Through the rear wall of a plasma chamber, one conductor carries up to 30 A at 13.56 MHz. It runs in insulating bushes with a bore of 8.2 mm. Taking the wall's inner face as datum, the outer bush ends 35 mm outside; its end face is 36 mm across and holds an 18 × 2.5 mm O-ring that the conductor must seal on. Inside, a bush, washers, disc springs, a contact plate and two M8 nuts stack up to 31.3 mm. The springs clamp the bushes and the O-ring with 800 N. Outside, a 2 mm copper strap is fixed with an M4 × 8 screw. The inner end meets oxygen and CF4 plasma. One goes into each machine, 40 a year.

The conductor must also act as clamp bolt and seal face, so I turn it in one piece: a collar of 36 × 8 mm on a rod of 8 mm. Aluminium suits the plasma, where copper or brass could contaminate wafers. It loses only about 4 W at 30 A.

The collar covers the O-ring, and its inner face is the sealing surface. The rod goes on for 35 mm to the chamber's inner face and 34 mm beyond, which leaves 2.7 mm past the last nut. The springs put 800/36.6 = 22 MPa on the M8 thread. Between the nuts it sees more, as the second locks the contact plate against the first: 5 N m pulls with about 5/(0.2 × 0.008) = 3,100 N, or 85 MPa. The rod is of 6061-T6, which yields at about 275 MPa, so the second nut gets 5 N m and not the torque of a steel M8.

The strap's M4 hole is blind, since a through hole would leak. Its thread is 9 mm deep, so it runs on from the collar into the rod.

The collar would turn as the nuts are tightened. A 4.2 mm hole, 5 deep in its rim, takes the pin of a hook spanner.

CAD program (OpenSCAD, mm):

```openscad
// Feedthrough rod. z = 0 is the collar's outer face, and z runs into the chamber;
// the inner face of the chamber's wall lies at z = 43.

$fn = 96;

FRONT = 930;  // the machine's front, from its rear; it cancels out of the rod's sizes
DEPTH = 762;
END_PLATE = 20;
FACE = FRONT + 3;
BACK_IN = FACE - DEPTH;
BACK = BACK_IN - END_PLATE;
FEED_ROD = 8;
FEED_OUT_H = 15;
FEED_COLLAR_D = 36;
FEED_COLLAR = 8;
FEED_SPANNER_HOLE = [4.2, 5];  // diameter, depth
FEED_END = BACK - FEED_OUT_H - FEED_COLLAR;
FEED_L = BACK_IN - FEED_END + 34;
FEED_CHAMFER = 0.8;
TAP_DRILL = 3.3;    // M4
TAP_DEEP = 9;       // a blind thread's depth
RUN_OUT = 2;        // the drill's way beyond it
DRILL_POINT = 0.3;  // its point in diameters
eps = 0.01;

// A drilled hole down from the origin, which ends in the drill's point.
module blind(d, depth) {
    rotate_extrude()
        polygon([
            [0, -depth - DRILL_POINT * d],
            [d / 2, -depth],
            [d / 2, eps],
            [0, eps]
        ]);
}

module blind_thread(d) {
    translate([0, 0, -TAP_DEEP])
        cylinder(d = d, h = TAP_DEEP + eps);
    blind(TAP_DRILL, TAP_DEEP + RUN_OUT);
}

// The turned piece, with its two end faces chamfered.
module stud() {
    rotate_extrude()
        polygon([
            [0, 0],
            [FEED_COLLAR_D / 2 - FEED_CHAMFER, 0],
            [FEED_COLLAR_D / 2, FEED_CHAMFER],
            [FEED_COLLAR_D / 2, FEED_COLLAR],
            [FEED_ROD / 2, FEED_COLLAR],
            [FEED_ROD / 2, FEED_L - FEED_CHAMFER],  // M8 at its end
            [FEED_ROD / 2 - FEED_CHAMFER, FEED_L],
            [0, FEED_L]
        ]);
}

module feedthrough_rod() {
    difference() {
        stud();

        // a hook spanner DIN 1810 B holds it while the nuts are turned
        translate([0, FEED_COLLAR_D / 2, FEED_COLLAR / 2])
            rotate([-90, 0, 0])
                blind(FEED_SPANNER_HOLE[0], FEED_SPANNER_HOLE[1]);

        rotate([180, 0, 0])
            blind_thread(4);
    }
}

feedthrough_rod();
```
